Visible body of a one-hole basin mixer. It leads water from two hoses through a cartridge on its right to the spout's tip. Datum: tap hole's axis; X right, Y back, Z up; basin at Z 0.4.
- Shank: M28 x 1 to Z 11, shoulder at Z 2, inside a 44 mm seal.
- Hoses: M8 x 0.75, upward at X ±6, Y 1.5, shoulders at Z 58.5.
- Cartridge: 25 mm, along X at Y 13, Z 85, seat X 10. Ports (Y, Z): cold 12.5, 91.2 and hot 6.8, 84.5, both 4.5 mm; mixed 16.7, 81.9, 10.6 x 5.4 mm, long side square to the radius. Pegs 3 mm: 8, 77.8 and 19.2, 91.2.
- Nut: M30 x 1, X 19.5 to 25.9; 31.6 mm O-ring collar to X 33; then a 33.8 mm sleeve.
- Outlet: Y -154.5, Z 133, 23° forward; insert 21.8 x 11.2 mm. Plate 27.2 x 30.8 mm, centre Y -145, top Z 137.5, M3 at Y -140.
- Room: Y -180 to 45, Z to 170.
- 16 bar, 70 °C; 40,000 a year.

Curved ways, a side housing and a long spout in one pressure-tight piece call for a casting: brass CC754S, gravity die cast round two sand cores. One core forms the mixed water's way, the other the dry hose room with both supply ways. This brass doesn't resist dezincification, so aggressive water needs another grade.

The column is 32 mm square. A solid bridge above Z 58.5 takes the hose threads. The cold way arches over the hot inlet, and both inlets are drilled straight from the seat. Mixed water climbs an 18 x 9 mm duct whose floor lies 3 mm above the cartridge's 25.2 mm bore.

The spout's roof is 3 mm thick: across its 18 mm way, 16 bar gives 1.6 × 18² / 18 = 29 MPa. The housing's bores step outward from 25.2 to 34 mm, so all are cut from its mouth. At the tip, a 22 x 11.4 mm pocket takes the insert, with a flared mouth that leads in its O-ring.

CAD program (FreeCAD, mm):

```python
"""Body."""

import FreeCAD as App
import Part
from FreeCAD import Vector
import math


def place(x, y, z):
    """An upright location."""
    return App.Placement(Vector(x, y, z), App.Rotation())


def turn(angle):
    """A turn about the z axis."""
    return App.Placement(Vector(0, 0, 0), Vector(0, 0, 1), angle)


PLAY = 0.2
GATE_ROOM = 0.7  # left free over the vestige of a gate
FLIP = App.Placement(Vector(0, 0, 0), Vector(1, 0, 0), 180)
COLUMN, HEIGHT = 32, 150
FOOT, FOOT_UNDER, FOOT_TOP = 46, 0.4, 8
TIP, SPOUT_UNDER = -162.5, 135.5
CORNER_R, EDGE_R, FOOT_BLEND = 1, 0.4, 2
HOUSING_D, AXIS_Y, AXIS_Z, HOUSING_BACK, MOUTH = 37, 13, 85, -8.5, 42.5
HOUSING_BLEND = 5  # between the housing and the column's back
WALL, CAST_STOCK = 3, 1
SEAT, SEAT_WALL = 10, 5  # the cartridge's seat
NUT_THREAD, FINE_PITCH, NUT_THREAD_END = 30, 1, 17.5  # M30 x 1; its six turns bear more than the nut's wall
SLEEVE_BORE, GLAND_D, LEAD_IN, BORE_LEAD_IN = 34, 32, 0.5, 1.6
BORES = [(SLEEVE_BORE, 33), (GLAND_D, 27), (NUT_THREAD - FINE_PITCH, 15.5), (25.2, SEAT)]  # diameter and floor
BRIDGE_UNDER, BRIDGE_TOP, BRIDGE_FRONT, BRIDGE_BACK = 58.5, 97.5, -8, 12  # the solid part of the column
DUCT_W, DUCT_FRONT, DUCT_FLOOR, CORE_GAP = 18, 4, AXIS_Z + BORES[-1][0] / 2 + WALL, 4  # the mixed water's duct; its floor is a wall above the cartridge's bore
HOSE_PORTS = [(6, 1.5), (-6, 1.5)]  # cold on the user's right, hot on the left
HOSE_THREAD = 8
HOSE_TAP = 13
HOSE_CORE_D = 7.2
HOSE_DRILL = 14.5
HOSE_GLAND_D, HOSE_GLAND, HOSE_LEAD_IN, SPOT_D = 9.8, 3.2, 1, 12.5  # for an O-ring 7 x 1.5, led in at 30 degrees
SUPPLY_W, SUPPLY_NECK, SUPPLY_X, INLET_DEPTHS = 5.4, 5.6, (4.3, -6), (8, 16)  # cold and hot
SUPPLY_PATHS = [[(1.5, 74.5), (-1, 80), (-1, 92), (10.5, 92)], [(1.5, 74.5), (1.5, 78), (6.3, 84.5)]]  # y and z
SPIGOT_THREAD = 28
FOOT_TAP = 12.5
FOOT_BORE = 14.5
FOOT_CORE_D = 25
RECESS_D = 44
RECESS_Z = 2
STREAM = 23
OUTLET = App.Placement(Vector(0, -154.5, 133), Vector(1, 0, 0), -STREAM)
THROAT, POCKET, POCKET_FLOOR = (17, 7, 3), (22, 11.4, 4.4), 11.4
FLARE, FLARE_END, FLARE_R = 0.4, 9.7, 2.3  # leads the O-ring into the pocket
PLATE = (27.4, 31, 3.4)
PLATE_Y = -145
PLATE_TOP = 137.5
PLATE_RIM = 2.5
PLATE_SCREW_Y, PLATE_TAP, PLATE_DRILL, POST_D = -140, 7, 8, 7  # M3
PLATE_GATE_Y, GATE_RELIEF = -137, (10, 6.35)  # a slot in the recess's floor, over the plate's gate
DAM_Y, DAM_TOP = -126.5, 142  # the waterway's floor rises over the plate
AXIS = App.Placement(Vector(SEAT, AXIS_Y, AXIS_Z), App.Rotation(Vector(0, 0, 1), Vector(0, -1, 0), Vector(1, 0, 0)))
SWING = 100
FIXED = AXIS * turn(SWING / 2)  # what stands still faces the middle of the swing
PORT_D, MIXED_X, MIXED_W, MIXED_RUN = 4.5, -4.8, 5.4, 5.2  # two round inlets and an oblong port for the mixed water
INLETS = [turn(a) * place(6.2, 0, 0) for a in (-45, 45)]  # cold and hot
PEGS = [turn(a) * place(8.8, 0, 0) for a in (95, 265)]
PEG_D = 3
PEG_HOLE = 2.2


def rod(d, z0, z1, at=App.Placement()):
    """A cylinder on the z axis of a location, between two heights."""
    solid = Part.makeCylinder(d / 2, z1 - z0, Vector(0, 0, z0))
    solid.Placement = at
    return solid


def drill(d, depth, at):
    """A drilled hole up the z axis of a location, with its point."""
    profile = [(0, -1), (d / 2, -1), (d / 2, depth), (0, depth + 0.3 * d), (0, -1)]
    face = Part.Face(Part.makePolygon([Vector(x, 0, z) for x, z in profile]))
    solid = face.revolve(Vector(0, 0, 0), Vector(0, 0, 1), 360)
    solid.Placement = at
    return solid


def block(outline, height, at=App.Placement()):
    """A prism over a rounded rectangle, given by its width, length and corner radius."""
    width, length, radius = outline
    solid = Part.makeBox(width, length, height, Vector(-width / 2, -length / 2, 0))
    upright = [e for e in solid.Edges if e.BoundBox.ZLength > height / 2]
    solid = solid.makeFillet(radius, upright)
    solid.Placement = at
    return solid


def inset(outline, by):
    """A rounded rectangle, smaller all round."""
    return outline[0] - 2 * by, outline[1] - 2 * by, outline[2] - by


def line(a, b):
    """A straight edge."""
    return Part.LineSegment(a, b).toShape()


def arc(a, b, c):
    """A round edge through three points."""
    return Part.Arc(a, b, c).toShape()


def slot(length, d, height, at):
    """A prism over a slot along the x axis of a location."""
    a, r = (length - d) / 2, d / 2
    outline = Part.Wire([
        line(Vector(-a, -r, 0), Vector(a, -r, 0)),
        arc(Vector(a, -r, 0), Vector(a + r, 0, 0), Vector(a, r, 0)),
        line(Vector(a, r, 0), Vector(-a, r, 0)),
        arc(Vector(-a, r, 0), Vector(-a - r, 0, 0), Vector(-a, -r, 0)),
    ])
    solid = Part.Face(outline).extrude(Vector(0, 0, height))
    solid.Placement = at
    return solid


def round_top(solid, radius):
    """A solid with the edges of its top rounded."""
    top = max(e.CenterOfMass.z for e in solid.Edges)
    return solid.makeFillet(radius, [e for e in solid.Edges if e.CenterOfMass.z > top - 0.01])


def yz(points):
    """Points in the YZ plane."""
    return [Vector(0, y, z) for y, z in points]


def prism(outline, x, length):
    """A prism along x over an outline in the YZ plane."""
    return Part.Face(outline).extrude(Vector(length, 0, 0)).translated(Vector(x, 0, 0))


def long_edges(solid):
    """The edges of a prism that run along x."""
    return [e for e in solid.Edges if e.BoundBox.XLength > 1]


def end_edges(solid):
    """The edges round both ends of a prism along x."""
    return [e for e in solid.Edges if e.BoundBox.XLength < 1]


def blend(side, radius):
    """Three points of the arc from the housing to the column's back, above (1) or below (-1) the axis."""
    blend_y = COLUMN / 2 + HOUSING_BLEND - AXIS_Y  # centre of the blend, from the housing's axis
    blend_z = side * math.sqrt((HOUSING_D / 2 + HOUSING_BLEND) ** 2 - blend_y**2)
    centre = Vector(0, AXIS_Y + blend_y, AXIS_Z + blend_z)
    to_housing = Vector(0, -blend_y, -blend_z).normalize()
    to_column = Vector(0, -1, 0)
    between = (to_housing + to_column).normalize()
    return [centre + d * radius for d in (to_housing, between, to_column)]


def channel(path, width, bend):
    """The outline of a channel with round ends along a path of y and z, given the radius of its bends."""
    points = yz(path)
    runs = [(b - a).normalize() for a, b in zip(points, points[1:])]
    sides = []
    for offset in (width / 2, -width / 2):
        across = [Vector(1, 0, 0).cross(run) * offset for run in runs]
        last, side = points[0] + across[0], []
        for i, corner in enumerate(points[1:-1]):
            half_turn = runs[i].getAngle(runs[i + 1]) / 2
            reach = bend * math.tan(half_turn)
            centre = corner + (runs[i + 1] - runs[i]).normalize() * (bend / math.cos(half_turn))
            start = corner - runs[i] * reach + across[i]
            end = corner + runs[i + 1] * reach + across[i + 1]
            middle = centre + (corner - centre).normalize() * (start - centre).Length
            side += [line(last, start), arc(start, middle, end)]
            last = end
        side.append(line(last, points[-1] + across[-1]))
        sides.append(side)
    first_cap = arc(points[0] + across[0], points[0] - runs[0] * (width / 2), points[0] - across[0])
    last_cap = arc(points[-1] + across[-1], points[-1] + runs[-1] * (width / 2), points[-1] - across[-1])
    return Part.Wire(sides[0] + [last_cap] + sides[1][::-1] + [first_cap])


def waterway():
    """The cored way of the mixed water: from the seat round the back of the housing, up the column and along the spout."""
    inner, roof, floor = COLUMN / 2 - WALL, HEIGHT - WALL, SPOUT_UNDER + WALL
    nose = OUTLET.multVec(Vector(0, 0, POCKET_FLOOR)).y - 2
    cold_y, cold_z = SUPPLY_PATHS[0][-1][0] + 1, SUPPLY_PATHS[0][-1][1]
    outline = yz([(inner, DUCT_FLOOR), (inner, roof), (nose, roof), (nose, DAM_TOP), (DAM_Y, DAM_TOP), (DAM_Y + 6, floor),
                  (DUCT_FRONT, floor), (DUCT_FRONT, DUCT_FLOOR)])
    way = prism(Part.makePolygon(outline + outline[:1]), -DUCT_W / 2, DUCT_W)
    way = way.makeFillet(WALL, [e for e in long_edges(way) if e.CenterOfMass.y > DAM_Y + 1])
    way = way.makeFillet(2, end_edges(way))

    # behind the seat
    back = HOUSING_BACK + WALL
    depth = SEAT - SEAT_WALL - back
    chamber_r = HOUSING_D / 2 - WALL
    metal_r = SUPPLY_W / 2 + WALL  # metal round the cold way
    bend = blend(1, HOUSING_BLEND + WALL)
    riser = [bend[-1]] + yz([(inner, AXIS_Z + COLUMN), (DUCT_FRONT, AXIS_Z + COLUMN),
                             (DUCT_FRONT, cold_z + metal_r), (cold_y, cold_z + metal_r)])
    under_metal, bottom = yz([
        (BRIDGE_BACK, cold_z - math.sqrt(metal_r**2 - (BRIDGE_BACK - cold_y) ** 2)),
        (BRIDGE_BACK, AXIS_Z - math.sqrt(chamber_r**2 - (BRIDGE_BACK - AXIS_Y) ** 2)),
    ])
    outline = Part.Wire(Part.makePolygon(riser).Edges + [
        arc(riser[-1], Vector(0, cold_y + metal_r, cold_z), under_metal),
        line(under_metal, bottom),
        arc(bottom, Vector(0, AXIS_Y + chamber_r, AXIS_Z), bend[0]),
        arc(*bend),
    ])
    chamber = prism(outline, back, depth)
    corners = [
        e for e in long_edges(chamber)
        if abs(e.CenterOfMass.y - BRIDGE_BACK) < 0.01 or abs(e.CenterOfMass.y - DUCT_FRONT) < 0.01
    ]
    chamber = chamber.makeFillet(2, corners)
    chamber = chamber.makeFillet(1.5, [e for e in end_edges(chamber) if e.CenterOfMass.z < DUCT_FLOOR + 12])

    mixed = slot(
        MIXED_RUN + MIXED_W, MIXED_W, 2 * (SEAT_WALL + 2), FIXED * place(MIXED_X, 0, -SEAT_WALL - 2) * turn(90)
    )
    throat = block(THROAT, POCKET_FLOOR + 2, OUTLET)
    post = rod(POST_D, SPOUT_UNDER, HEIGHT, place(0, PLATE_SCREW_Y, 0))  # post for the plate's screw
    return way.fuse(chamber).fuse(mixed).fuse(throat).cut(post)


def supply_way(x, path, port):
    """The cored way from a hose port to the seat's inlet; the cold one arches over the hot inlet."""
    way = prism(channel(path, SUPPLY_W, 4.5), x - SUPPLY_W / 2, SUPPLY_W)
    way = way.makeFillet(1.5, end_edges(way))
    top = place(*port, BRIDGE_UNDER + HOSE_DRILL + 0.5) * turn(135)  # of the neck, which is drilled out; its seam lies in the way
    neck = rod(SUPPLY_NECK, -HOSE_DRILL - WALL, 0, top)
    dome = Part.makeSphere(SUPPLY_NECK / 2, Vector(0, 0, 0), Vector(0, 0, 1), 0, 90, 360)
    dome.Placement = top
    return way.fuse(neck.fuse(dome))


def hose_room():
    """The dry cored room in the column, under the bridge and up its front."""
    inner, under, back, top = COLUMN / 2 - WALL, BRIDGE_UNDER - CAST_STOCK, DUCT_FRONT - CORE_GAP, SPOUT_UNDER + WALL - CORE_GAP
    outline = yz([(-inner, FOOT_BORE), (inner, FOOT_BORE), (inner, under), (BRIDGE_FRONT, under), (BRIDGE_FRONT, BRIDGE_TOP),
                  (back, BRIDGE_TOP), (back, top), (-inner, top)])
    room = prism(Part.makePolygon(outline + outline[:1]), -inner, 2 * inner)
    room = room.makeFillet(2.5, long_edges(room))
    room = room.makeFillet(2, end_edges(room))
    return room.fuse(rod(FOOT_CORE_D, 0, FOOT_BORE + WALL))


half, r = COLUMN / 2, HOUSING_D / 2
body = round_top(block((FOOT, FOOT, CORNER_R), FOOT_TOP - FOOT_UNDER, place(0, 0, FOOT_UNDER)), EDGE_R)
body = body.fuse(block((COLUMN, COLUMN, CORNER_R), SPOUT_UNDER - FOOT_TOP, place(0, 0, FOOT_TOP)))
column_foot = [
    e for e in body.Edges
    if abs(e.CenterOfMass.z - FOOT_TOP) < 0.01
    and abs(e.CenterOfMass.x) < half + 1
    and abs(e.CenterOfMass.y) < half + 1
]
body = body.makeFillet(FOOT_BLEND, column_foot)
spout = block((COLUMN, half - TIP, CORNER_R), HEIGHT - SPOUT_UNDER, place(0, (half + TIP) / 2, SPOUT_UNDER))
body = body.fuse(round_top(spout, EDGE_R))

# Cartridge housing
low, high = blend(-1, HOUSING_BLEND), blend(1, HOUSING_BLEND)
root = [high[-1]] + yz([
    (half, AXIS_Z + r + HOUSING_BLEND),
    (half - 2 * WALL, AXIS_Z + r + HOUSING_BLEND),
    (half - 2 * WALL, AXIS_Z - r - HOUSING_BLEND),
    (half, AXIS_Z - r - HOUSING_BLEND),
]) + [low[-1]]
outline = Part.Wire(Part.makePolygon(root).Edges + [
    arc(*low[::-1]),
    arc(low[0], Vector(0, AXIS_Y + r, AXIS_Z), high[0]),
    arc(*high),
])
bulge = prism(outline, HOUSING_BACK, half - HOUSING_BACK)
housing = rod(HOUSING_D, half - SEAT, MOUTH - SEAT, AXIS)
housing = housing.makeFillet(CORNER_R, [e for e in housing.Edges if e.CenterOfMass.x > MOUTH - 0.01])
body = body.fuse(bulge).fuse(housing)

body = body.cut(waterway())
for x, path, port in zip(SUPPLY_X, SUPPLY_PATHS, HOSE_PORTS):
    body = body.cut(supply_way(x, path, port))
body = body.cut(hose_room())

# Bores for sleeve, nut and cartridge; peg holes; cold and hot inlets
for d, floor in [*BORES, (NUT_THREAD, NUT_THREAD_END)]:
    body = body.cut(rod(d, floor - SEAT, MOUTH, AXIS))
for d, lead_in, top in [(GLAND_D, LEAD_IN, BORES[0][1]), (BORES[-1][0], BORE_LEAD_IN, BORES[2][1])]:
    cone = Part.makeCone(d / 2, d / 2 + lead_in, lead_in, Vector(0, 0, top - SEAT - lead_in))
    cone.Placement = AXIS
    body = body.cut(cone)
for peg in PEGS:
    body = body.cut(rod(PEG_D + PLAY, -PEG_HOLE, 0, FIXED * peg))
for inlet, depth in zip(INLETS, INLET_DEPTHS):
    body = body.cut(drill(PORT_D, depth, FIXED * inlet * FLIP))

# Hose ports, on one oblong spot face
body = body.cut(slot(2 * HOSE_PORTS[0][0] + SPOT_D, SPOT_D, 2, place(0, HOSE_PORTS[0][1], BRIDGE_UNDER - 2)))
for x, y in HOSE_PORTS:
    port = place(x, y, BRIDGE_UNDER) * turn(180)
    for d, depth in [(HOSE_GLAND_D, HOSE_GLAND), (HOSE_THREAD, HOSE_TAP)]:
        body = body.cut(rod(d, -2, depth, port))
    body = body.cut(drill(HOSE_CORE_D, HOSE_DRILL, port))
    cone = Part.makeCone(
        HOSE_GLAND_D / 2 + HOSE_LEAD_IN * math.tan(math.radians(30)),
        HOSE_GLAND_D / 2,
        HOSE_LEAD_IN,
    )
    cone.Placement = port
    body = body.cut(cone)

# Foot: seal recess and the shank's thread
for d, top in [(RECESS_D, RECESS_Z), (SPIGOT_THREAD, FOOT_TAP), (SPIGOT_THREAD - FINE_PITCH, FOOT_BORE)]:
    body = body.cut(rod(d, 0, top))

# Outlet: plate recess, screw hole and slanted pocket
body = body.cut(block(PLATE, PLATE_RIM, place(0, PLATE_Y, PLATE_TOP - PLATE_RIM)))
gate = place((PLATE[0] - GATE_RELIEF[1]) / 2, PLATE_GATE_Y, PLATE_TOP) * turn(90)
body = body.cut(slot(*GATE_RELIEF, GATE_ROOM, gate))
screw = place(0, PLATE_SCREW_Y, PLATE_TOP)
body = body.cut(rod(3, 0, PLATE_TAP, screw)).cut(rod(2.5, 0, PLATE_DRILL, screw))
body = body.cut(block(POCKET, POCKET_FLOOR, OUTLET))
flare = round_top(block(inset(POCKET, -FLARE), FLARE_END), FLARE_R)
flare.Placement = OUTLET
body = body.cut(flare)

result = body.removeSplitter()
Part.show(result)
```
